- Bearing pad between two nested steel tubes of a small telescopic boom. Four sit at the tail of each of three sliding tubes.
- The inner tube's wall is 0.8 mm thick and has a 2.5 mm hole for each pad. Nothing may stand out inside it, where the next tube runs.
- The gap between the tubes is 0.7 mm, and 0.2 mm of that must stay as play.
- Load: 32 N on a pad, sliding up to 102 mm at 30 mm/s, without grease.
- The pad has to stay in place while the tubes are pushed together.
- 3,600 a year.

Acetal slides dry on steel and turns cleanly, so the pad is a small rivet shape turned from bar and parted off to length.

The head is 0.5 mm thick, which leaves the 0.2 mm of play. Its diameter of 4.5 mm gives 15.9 mm², so 32 N make 2 MPa, a light pressure for acetal at this speed.

The peg is 2.59 mm thick for a 2.5 mm hole and holds by its press fit, with no glue. It is 0.8 mm long, flush with the inside of the wall. A 0.2 mm chamfer at its end starts it in the hole.

A strip along the tube would spread the load further, but it would need a fastening in a gap of 0.7 mm.

The model, in CadQuery:

```python
"""Slide pad."""

import cadquery as cq

TUBE_T = 0.8
PAD_D, PAD_T, PAD_PEG = 4.5, 0.5, 2.5

r, peg_r = PAD_D / 2, PAD_PEG / 2 + 0.045

result = (
    cq.Workplane("XZ")
    .polyline([
        (0, PAD_T),
        (r, PAD_T),
        (r, 0),
        (peg_r, 0),
        (peg_r, 0.2 - TUBE_T),
        (peg_r - 0.2, -TUBE_T),
        (0, -TUBE_T),
    ])
    .close()
    .revolve(360, (0, 0, 0), (0, 1, 0))
)
```
